On a hand-carried jig, a toggle clamp hangs from a steel bracket plate 8 mm thick. The plate is screwed down on top of a frame tube, 30 mm square with a 2 mm wall. This part joins plate and tube.

- Origin: the tube's top, on its centre line, at the middle of the plate's holes.
- The plate's underside lies 14 mm above the tube.
- Two countersunk M6 × 16 screws, 38 mm apart along the tube; two 6 mm dowels between them, 12 mm apart, standing in up to 8.5 mm.
- The clamp's 1 kN tips the plate across the tube by 55 N m and turns it flat on its seat by 31 N m.
- Along the tube there is room for 38 mm one way and 41 mm the other.
- On the 38 mm side, from 12 mm off the middle, another pad is welded to the tube's outer side and rises 12 mm above the tube's top.
- The frame is welded, and the seat must be level afterwards.

Twenty a year, two per jig.

Two turns of thread in the tube wall wouldn't hold a clamp, so the threads go into a welded block of S355, milled to 56 × 30 × 14 mm. Its top and holes are machined after welding.

The full 30 mm of tube width is used because the tipping load works across it. The plate turns about the outer edge, 15 mm from the screws, and pulls on the two of them with at most 55 N m / 15 mm = 3.7 kN together, well within an M6 pair. The block's sides are flush with the tube, and the tube's rounded corners leave a groove for the weld. On the outer side the other pad covers 16 mm of that groove and leaves 40 mm to weld; the inner side, where the tipping load pulls, is open for all 56 mm.

The screws enter 8 mm and the thread goes to 9.5 mm. With run-out and drill point the hole ends at 12.4 mm, so it stays blind above the tube. The dowel seats are reamed 9 mm deep, 0.02 mm under size for a press fit.

The part in FreeCAD (millimetres):

```python
"""Clamp pad."""

from math import radians, tan

import FreeCAD as App
import Part
from FreeCAD import Vector

TUBE = 30
SCREW = 6
DOWEL = 6
DOWEL_IN = 8
OFF_SIZE = 0.02  # a seat is so much under size for a pressed pin or key, and over it for a slip fit
DOWEL_SEAT = DOWEL - OFF_SIZE
THREAD_PITCH = {4: 0.7, 5: 0.8, 6: 1, 8: 1.25}
TAP_PAST = 1.5  # full thread beyond a screw's tip
RUN_OUT = 2
LEAD_IN, THREAD_MOUTH, REAM_STOCK, DRILL_ANGLE = 0.3, 0.5, 0.2, 140
CLAMP_PAD_W = 56
CLAMP_PAD_H = 14
BRACKET_T = 8
BRACKET_SCREWS = 38
BRACKET_DOWELS = 12
BRACKET_SCREW_L = 16


def bore(places, *wall):
    """A round hole whose wall runs through these (diameter, depth) points."""
    points = [Vector(0, 0, 0), *(Vector(d / 2, 0, -depth) for d, depth in wall)]
    profile = Part.Face(Part.makePolygon(points + points[:1]))
    cutter = profile.revolve(Vector(0, 0, 0), Vector(0, 0, 1), 360)
    return [cutter.translated(place) for place in places]


def chamfered(d, edge, depth):
    return [(d + 2 * edge, 0), (d, edge), (d, depth)]


def drill_point(d, start, end):
    return [(d, start), (d, end), (0, end + d / 2 / tan(radians(DRILL_ANGLE / 2)))]


def pilot(d):
    """The drill before a reamer."""
    return round(round(d, 1) - REAM_STOCK, 2)


def reamed(places, d, depth):
    return bore(places, *chamfered(d, LEAD_IN, depth), *drill_point(pilot(d), depth, depth + 1))


def tapped(places, d, depth):
    pitch = THREAD_PITCH[d]
    return bore(places, *chamfered(d, THREAD_MOUTH, depth), *drill_point(d - pitch, depth, depth + RUN_OUT * pitch))


def spaced(pitch, z):
    return [Vector(side * pitch / 2, 0, z) for side in (-1, 1)]


pad = Part.makeBox(CLAMP_PAD_W, TUBE, CLAMP_PAD_H, Vector(-CLAMP_PAD_W / 2, -TUBE / 2, 0))
pad = pad.cut(tapped(spaced(BRACKET_SCREWS, CLAMP_PAD_H), SCREW, BRACKET_SCREW_L - BRACKET_T + TAP_PAST))
pad = pad.cut(reamed(spaced(BRACKET_DOWELS, CLAMP_PAD_H), DOWEL_SEAT, DOWEL_IN + 1))

result = pad
Part.show(result)
```
